- Slides along the nozzle of a water cannon and changes the jet: forward it must wrap the stream into a solid jet, 30 mm further back it must leave it free to fan out.
- Datum: the nozzle body's front edge, forward positive. The body is 106 mm across, with an O-ring for this part at -38 mm. A fixed baffle, 88 mm across, ends at +14 mm.
- An actuator pushes with 800 N, 108 mm off the axis, through an 8 mm plate on the sleeve's rear face. The plate has two M5 screws, 61 mm off the axis and ±11 mm to the sides.
- A wall behind stands at -218 mm. The actuator's nut comes within 100 mm of the axis.
- A hand grip with an M6 stud, 9 mm long, and a 12 mm shoulder screws in near the front.
- Dirty water, knocks, gloved hands. 100 a year.

Forward, the sleeve's front edge stands at +42 mm, 28 mm past the baffle. Back, it stands at +12 mm, just behind the baffle's face, and the water spreads freely.

The push comes from one side and tries to tilt the sleeve: 800 N × 0.108 m = 86 N m. A long guide keeps it from jamming. The sleeve is 215 mm long, so at least 173 mm of it always sits on the body. The bore is 106.2 mm, 0.2 over the body, and covers the O-ring at both ends of travel.

It is turned from 6061 tube and hard anodised against wear. Rings of 140 mm at both ends give depth for the M5 threads behind and the grip's M6 thread in front, which has a 14 mm spot face. Between them the waist is 130 mm, with six lengthwise flutes 3 mm deep. Shoulders and flutes are chamfered because hands meet them.

The model, in OpenSCAD:

```openscad
// Sleeve, in its forward place. z points forward along the axis; the brief's datum, the nozzle body's front edge, is at z = 478.

$fn = 96;

NOZZLE_D = 106;
SLEEVE_FROM = 305;
SLEEVE_TO = 520;
LUG_SCREWS = [for (s = [-1, 1]) [61, s * 11]];  // left, right
HANDLE_AT = 492;
HANDLE_ANGLE = -15;
FLUTES = 6;
FLUTE_W = 16;
FLUTE_L = 130;
FLUTE_AT = 402;
FLUTE_DEPTH = 3;
SLEEVE_D = 130;
// edges that a hand meets; along a flute's sides the round waist leaves 0.3 of its chamfer
SLEEVE_BREAK = 0.5;
FLUTE_BREAK = 0.8;
PITCH = [[5, 0.8], [6, 1]];  // thread size, pitch
bore = NOZZLE_D + 0.2;
eps = 0.01;

function toward(from, to, distance) = from + (to - from) * distance / norm(to - from);

// A round piece, from the corners of its half section: [diameter, z] or [diameter, z, chamfer].
module lathe(corners) {
    n = len(corners);
    ring = [for (c = corners) [c[0] / 2, c[1]]];
    rotate_extrude()
        polygon([
            for (k = [0 : n - 1])
                each (len(corners[k]) > 2
                    ? [for (p = [ring[(k + n - 1) % n], ring[(k + 1) % n]]) toward(ring[k], p, corners[k][2])]
                    : [ring[k]])
        ]);
}

// A blind tapped hole that goes down from the origin.
module tapped(size, depth) {
    pitch = lookup(size, PITCH);
    core = size - pitch;
    deep = depth + 3 * pitch;
    lathe([[0, eps], [size, eps], [size, -depth], [core, -depth], [core, -deep], [0, -deep - 0.3 * core]]);
}

// A slot along x that stands on z = 0; its outline grows by flare on the way up.
module slot(length, width, height, flare = 0) {
    hull()
        for (s = [-1, 1])
            translate([s * (length - width) / 2, 0, 0])
                cylinder(h = height, r1 = width / 2, r2 = width / 2 + flare);
}

// A flute's cutter, with its floor on z = 0 and its broken edge at the mouth.
module flute() {
    slot(FLUTE_L, FLUTE_W, FLUTE_DEPTH);
    translate([0, 0, FLUTE_DEPTH - FLUTE_BREAK])
        hull() {
            slot(FLUTE_L, FLUTE_W, FLUTE_BREAK, FLUTE_BREAK);
            slot(FLUTE_L + 2 * FLUTE_BREAK, FLUTE_W + 2 * FLUTE_BREAK, FLUTE_DEPTH)
                ;
        }
}

// The same cutter's flared mouth needs its straight part only above the chamfer.
module flute_cutter() {
    slot(FLUTE_L, FLUTE_W, FLUTE_DEPTH);
    translate([0, 0, FLUTE_DEPTH - FLUTE_BREAK])
        hull() {
            slot(FLUTE_L, FLUTE_W, FLUTE_BREAK, FLUTE_BREAK);
            translate([0, 0, FLUTE_BREAK])
                slot(FLUTE_L + 2 * FLUTE_BREAK, FLUTE_W + 2 * FLUTE_BREAK, FLUTE_DEPTH - FLUTE_BREAK);
        }
}

difference() {
    lathe([
        [bore, SLEEVE_FROM, 1.5],
        [140, SLEEVE_FROM, 2],
        [140, SLEEVE_FROM + 22, SLEEVE_BREAK],
        [SLEEVE_D, SLEEVE_FROM + 22],
        [SLEEVE_D, HANDLE_AT - 14],
        [140, HANDLE_AT - 14, SLEEVE_BREAK],
        [140, SLEEVE_TO, 5],
        [bore + 10, SLEEVE_TO],
        [bore, SLEEVE_TO - 6]
    ], $fn = 360);

    for (k = [0 : FLUTES - 1])
        rotate([0, 0, 360 * k / FLUTES])
            translate([SLEEVE_D / 2 - FLUTE_DEPTH, 0, FLUTE_AT])
                rotate([0, 90, 0])
                    flute_cutter();

    for (p = LUG_SCREWS)
        translate([p[0], p[1], SLEEVE_FROM])
            rotate([180, 0, 0])
                tapped(5, 11);

    rotate([0, 0, HANDLE_ANGLE])
        translate([69, 0, HANDLE_AT])
            rotate([0, 90, 0]) {
                cylinder(h = 3, r = 7);
                tapped(6, 10.5);
            }
}
```
